- Holds one of the two insulators that carry a transformer's neutral busbar above its frame.
- Datum: the top face of the frame's upper rear beam, and the core's middle. The beam's top is flat from 122.5 to 147.5 mm behind that middle.
- The insulator lies horizontally, pointing to the rear, with its axis 21 above the beam. Its foot is 40 across, has an M10 thread and seats 147 behind the core's middle.
- An M10 bolt with a 30 mm washer comes from the front.
- The busbar weighs 3.4 kg, shared by two posts. Allow 200 N forward or back on each insulator in a short circuit.
- The joint to the steel beam is permanent. Locked dry room, up to 40 °C.
- 1,200 a year.

A flat upright plate is enough, because the insulator only needs a vertical seat just above the beam. It is laser-cut from 6 mm S235, tumbled, welded on edge to the beam and painted.

The 40 mm width matches the insulator's foot. The height of 46 takes the plate 5 above it, with the top corners rounded at 8. The hole is 11 for the M10 bolt, 21 up.

Bending from the 200 N is small in the plate, just above the weld: 200 x 21 / (40 x 6² / 6) = 18 MPa.

The plate stands from 141 to 147 behind the core's middle, so its whole thickness is on the beam's flat. In front, the 30 mm washer leaves 6 free above the beam for a weld. Behind, the insulator's foot leaves only 1. So the plate is welded in front only, with a 4 mm fillet along its full width. Bending in the fillet's 2.8 throat is 200 x 21 / (40 x 2.8² / 6) = 80 MPa, where a fillet weld on S235 may bear about 200.

CAD program (build123d, mm):

```python
"""Neutral post, drawn lying flat: y = 0 is its foot on the beam, and z = 0 its front face, 141 behind the core's middle.

UPPER_Z (the beam's middle) and BAR_Z (the insulator's axis) are heights above the floor.
"""

from build123d import *

TUBE_H = 80
UPPER_Z = 937
UPPER_TOP = UPPER_Z + TUBE_H / 2
BAR_Z = 998
STAR_HOLE = 11
POST_W = 40
POST_H = 46
POST_T = 6
POST_R = 8
width = POST_W
height = POST_H
thickness = POST_T
corner = POST_R
hole = STAR_HOLE
hole_height = BAR_Z - UPPER_TOP

with BuildPart() as lug:
    with BuildSketch() as outline:
        Rectangle(width, height, align=(Align.CENTER, Align.MIN))
        fillet(outline.vertices().group_by(Axis.Y)[-1], corner)
        with Locations((0, hole_height)):
            Circle(hole / 2, mode=Mode.SUBTRACT)
    extrude(amount=thickness)

result = lug.part
```
